A belt drive on the side of a robot's upper arm needs a cover that keeps out coolant to IP67 and shrugs off collisions; 1,000 are wanted a year. Take the upper pulley's axis as datum. The arm's flat seat follows an arc of radius 52 mm about it, and one of 47 mm about a point 151 mm below and 18 mm to the rear. The front edge between them is hollow, of radius 180 mm, and the rear edge is crowned, of radius 600 mm. Eight M3 threads lie at (rearward, up) -13, 44; -43, -17; -27, -82; -23, -149; 21, -192; 59, -150; 56, -70 and 45, 9 mm. The upper shaft's end stands 11.5 mm above the seat. A 1 mm foam gasket must be squeezed to 0.7 mm.

The spinning shaft end sets the depth. It stands 11.5 mm above the seat, so I put the inside of the cover at 14.5 mm, which leaves 3 mm. With a 3.5 mm wall the outside is 18 mm high. The outline follows the arm's seat, and a 16.5 mm radius round the outer edge leaves no corner to catch or dent.

A sand casting in A356 gives this long curved shell in one piece, with the rim on the parting line and 1.5° of taper on the sides. Only the rim, the screw wells and the screw holes are machined. The rim is sunk 0.7 mm round eight 5.5 mm lands, which fix the foam's squeeze at 30%. The screw heads sit 6 mm above the rim in 8 mm wells that run out to the edge, so coolant drains from them.

The model, in FreeCAD:

```python
"""Far arm cover.

x runs rearward, y outward and z up. The upper pulley's axis lies at x = 0, z = 275, and the arm's seat at y = 75.
"""

import math
import FreeCAD as App
import Part
from FreeCAD import Vector

ARM_LENGTH = 275
SIDES = (-1, 1)
STOCK = 1.5
ALLOWANCE = 4
COVER_WALL = 3.5
GASKET = 0.7
SCREW_WELL, WELL_FLARE = 8, 12
CHEEK_R, POD_X, POD_Z, POD_R = 52, 18, 124, 47
ARM_SEAM = 75
ARM_HALF = 93
ARM_EDGE = 16.5
CHEEK = [(POD_X, POD_Z, POD_R), (-535.5, 146, 600), (0, ARM_LENGTH, CHEEK_R), (-209.5, 156, -180)]
ARM_SCREWS = [(-13, 319), (-43, 258), (-27, 193), (-23, 126), (21, 83), (59, 125), (56, 205), (45, 284)]
ARM_SCREW_SEAT, ARM_BOSSES = 81, (10, 200, 97)
THREADS = {3: (0.5, 3.4, 5.5, 2.5)}
Y = Vector(0, 1, 0)


def polar(radius, angle):
    return Vector(radius * math.cos(math.radians(angle)), 0, radius * math.sin(math.radians(angle)))


def wrap(circles, y, inset=0):
    """The wire at y of the lines that run anticlockwise from circle to circle (x, z, radius)."""
    circles = [(Vector(x, y, z), r - inset) for x, z, r in circles]
    normals = [math.degrees(math.atan2((b - a).z, (b - a).x) - math.acos((r - s) / (b - a).Length)) for (a, r), (b, s) in zip(circles, circles[1:] + circles[:1])]
    arcs = []
    for (centre, r), start, end in zip(circles, normals[-1:] + normals, normals):
        turn = (end - start) % 360 if r > 0 else -((start - end) % 360)
        arcs.append([centre + polar(r, start + turn * part) for part in (0, 0.5, 1)])
    edges = []
    for arc, following in zip(arcs, arcs[1:] + arcs[:1]):
        edges.append(Part.Arc(*arc).toShape())
        edges.append(Part.LineSegment(arc[2], following[0]).toShape())
    return Part.Wire(edges)


def stud(x, z, d, root, tip, out, draft=2):
    """A cast boss along y, d across at its tip and wider toward its root, with its seam toward out."""
    high = abs(tip - root)
    axis = Y * ((tip - root) / high)
    cone = Part.makeCone(d / 2 + high * math.tan(math.radians(draft)), d / 2, high)
    cone.Placement = App.Placement(Vector(x, root, z), App.Rotation(out, axis.cross(out), axis, "ZXY"))
    return cone


def lid(circles, seam, top, edge, inset=0):
    """A side cover's solid, from its seam out to its flat, with a round edge."""
    taper = (top - seam) * math.tan(math.radians(1.5))
    body = Part.makeLoft([wrap(circles, seam, inset), wrap(circles, top, inset + taper)], True, True)
    return body.makeFillet(edge, [e for e in body.Edges if e.CenterOfMass.y > top - 0.01])


def ways_out(outline, screws):
    """The shortest way from each screw to just beyond the cover's edge."""
    edge = wrap(outline, 0, -2)
    ways = []
    for x, z in screws:
        screw = Vector(x, 0, z)
        ways.append(edge.distToShape(Part.Vertex(screw))[1][0][0] - screw)
    return ways


def screw_wells(screws, ways, top, seat):
    """Each well widens as it runs out to the cover's edge."""
    wells = []
    for (x, z), out in zip(screws, ways):
        for sign in SIDES:
            end = Vector(x, 0, z) + App.Rotation(Y, sign * WELL_FLARE).multVec(out)
            slot = wrap([(x, z, SCREW_WELL / 2), (end.x, end.z, SCREW_WELL / 2)], seat)
            wells.append(Part.Face(slot).extrude(Y * (top - seat)))
    return wells


ways = ways_out(CHEEK, ARM_SCREWS)

# A side cover's pattern and core, with bosses for its screws
rim = ARM_SEAM - STOCK
outside = lid(CHEEK, rim, ARM_HALF, ARM_EDGE)
room = lid(CHEEK, rim - 1, ARM_HALF - COVER_WALL, ARM_EDGE - COVER_WALL, COVER_WALL)
for (x, z), out in zip(ARM_SCREWS, ways):
    room = room.cut(stud(x, z, SCREW_WELL + 3.5, ARM_BOSSES[2] + 2, ARM_SEAM - 5, out))
cover = outside.cut(room)

# Sinks the rim for its gasket, and leaves a land under each screw
bed = Part.makeBox(200, ALLOWANCE + GASKET, 350, Vector(-100, ARM_SEAM - ALLOWANCE, 50))
for x, z in ARM_SCREWS:
    bed = bed.cut(Part.makeCylinder(THREADS[3][2] / 2, GASKET + 1, Vector(x, ARM_SEAM, z), Y))
cover = cover.cut(bed)

# screws
for x, z in ARM_SCREWS:
    cover = cover.cut(Part.makeCylinder(THREADS[3][1] / 2, ARM_SCREW_SEAT + 1 - ARM_SEAM, Vector(x, ARM_SEAM, z), Y))
for well in screw_wells(ARM_SCREWS, ways, ARM_BOSSES[2] - 2, ARM_SCREW_SEAT):
    cover = cover.cut(well)

result = cover.removeSplitter()
Part.show(result)
```
